Wire wound straight on a motor's iron core would chafe through its enamel. Each of the eight winding slots needs a lining.

- Slot, from the motor's axis: inner wall at 27.6 mm, bottom at 38.6, both flat and square to the poles beside it. The poles are 8 mm wide and 45 degrees apart, and corners are R1.1.
- The slot opens toward the axis by a mouth 2.6 mm wide, which the winding needle must pass.
- The core is 82.5 mm long. At each end a moulded frame has a rebate 0.8 mm deep for the lining's end. The frame's windows stand 0.5 mm in from the slot's walls, and its rounded edges carry the wire round the pole's end.
- Wire is 1.09 mm thick, pulled tight round the poles, on up to 80 V DC.
- Winding at up to 110 °C, insulation class B.
- 160,000 a year.

The slot has the same section all along, so the lining can be a strip of PET film, folded hot to one profile and cut to length. Oriented PET film insulates well, suits class B and is stiff enough to slide in from the end and keep its shape. An extruded PET profile this thin would cool amorphous and soften from about 75 °C, well below the winding's 110.

The profile follows the iron from the back of one pole's shoe, along its flank, across the slot's bottom in two flats, and back to the next shoe. Its outer corners have the slot's own R1.1, so it lies flat. It stops about 0.6 mm short of the mouth's edge on both sides and leaves the needle's way free.

A thickness of 0.5 mm is far more than 80 V needs. It is there for stiffness, and to lie flush with the frames' windows, so that the wire rests on the lining all along the pole. The length is 83.7 mm, 0.6 mm past the core at each end. That enters the frames' rebates with 0.2 mm to spare, so no bare iron shows at the joint.

The model, in CadQuery:

```python
"""Slot liner."""

import math
import cadquery as cq

SHEET = 0.5
STATOR_SHEETS = 165
STACK = STATOR_SHEETS * SHEET  # the die gauges the strip and parts each pack within half a sheet of its length
POLES = 8
POLE_W = 8
SHOE_BACK = 27.6  # from the axis
SLOT_BOTTOM = 38.6  # from the axis
SLOT_R = 1.1
LINER_T = 0.5
LINER_EDGE = 9.4  # from the pole's middle
LINER_OVER = 0.6  # past each end of the stack, into the insulator's rebate


def lean(height, draft):
    """How far a wall with this draft moves over its height."""
    return abs(height) * math.tan(math.radians(draft))


def polar(radius, angle):
    return radius * math.cos(math.radians(angle)), radius * math.sin(math.radians(angle))


def turned(point, angle):
    return polar(math.hypot(*point[:2]), math.degrees(math.atan2(point[1], point[0])) + angle)


def liner_corners(inset=0):
    """The liner's back, from one pole shoe round the slot to the next, or a line inset from it."""
    shoe, side, bottom = SHOE_BACK + inset, POLE_W / 2 + inset, SLOT_BOTTOM - inset
    half = [(shoe, LINER_EDGE), (shoe, side), (bottom, side)]
    return [*half, (bottom, lean(bottom, 180 / POLES)), *(turned((u, -v), 360 / POLES) for u, v in reversed(half))]


def round_corners(body, corners, radius):
    """Round the upright edges that stand on these corners."""
    return (
        body.edges("|Z")
        .filter(lambda e: any(math.dist(e.Center().toTuple()[:2], c) < 0.01 for c in corners))
        .fillet(radius)
    )


back = liner_corners()
front = liner_corners(LINER_T)

liner = cq.Workplane("XY").polyline([*back, *reversed(front)]).close().extrude(STACK + 2 * LINER_OVER)
liner = round_corners(liner, front[1:-1], SLOT_R - LINER_T)
liner = round_corners(liner, back[1:-1], SLOT_R)

result = liner
```
